The top nozzle of a vapour pump is fed by its own upright pipe from the middle of the boiler. Please design that pipe. Heights are from the boiler floor.

Its lower end passes through the flat top of a bell-shaped foot at 76 mm and should project a little below it for a joint. Its upper rim is at 1,678 mm, inside the nozzle, whose throat is an 8 mm ring round the pipe with 4,030 mm² of area. The foot, a splash disc, a nozzle hood and a drip shield are fixed round the pipe; all have 152.8 mm holes and are 1.5 mm stainless sheet. Three stainless tabs, 8 mm thick, are welded to the upper rim and keep the nozzle's ring even.

The pipe hangs from the hood. It carries the disc, the foot and the drip shield, about 7 kg besides its own weight. Silicone oil vapour at about 230 °C flows inside. It is lifted out by hand for solvent cleaning. 100 a year.

Stock tube does this job: 304, 152.4 mm outside with a 1.5 mm wall, sawn to 1,607 mm. The 152.8 mm holes slide over it with about 0.2 mm a side, close enough to weld. The wall matches the sheet of the parts fixed round it, so both sides of those welds melt alike. The tabs on the rim are thicker, so there the arc is aimed at the tab.

Load decides nothing here, since the pipe weighs 9 kg and carries 7 kg more. Flow is easy too: the bore has 17,500 mm², over four times the nozzle throat, so little pressure is lost on the way up.

The tube starts 71 mm above the floor, which puts 5 mm below the foot's top for the joint, and ends at the nozzle's 1,678 mm. Both ends are plain and square. Sawing leaves their edges sharp, and hands take hold of them when the pipe is lifted out and cleaned, so they are rounded by 0.2 mm, inside and out. Stainless needs no coating in hot oil, and the light wall keeps the assembly fit for lifting by hand.

CAD program (build123d, mm):

```python
"""Chimney, drawn upright from its lower end at z = 0, which is 71 mm above the boiler floor.
The heights below are from the foot of the pump body, 112 mm under that floor."""

from build123d import *

BOILER_Z = 87
BOILER_T = 25
FLOOR_Z = BOILER_Z + BOILER_T
JET_T = 1.5
DEBURR = 0.2  # radius on the sawn edges, where hands take hold
JETS = [(76.2, 1790), (250, 1440), (315, 1080), (370, 700)]
BELL_H = 70
BELL_GAP = 6
BELL_Z = FLOOR_Z + BELL_GAP + BELL_H
CHIMNEY_R = JETS[0][0]
CHIMNEY_Z = BELL_Z - 5
CHIMNEY_L = JETS[0][1] - CHIMNEY_Z
UP = (Align.CENTER, Align.CENTER, Align.MIN)
d = 2 * CHIMNEY_R
bore = 2 * (CHIMNEY_R - JET_T)
height = CHIMNEY_L

with BuildPart() as part:
    Cylinder(d / 2, height, align=UP)
    if bore:
        Hole(bore / 2)
    fillet(part.edges().filter_by(GeomType.CIRCLE), DEBURR)

result = part.part
```
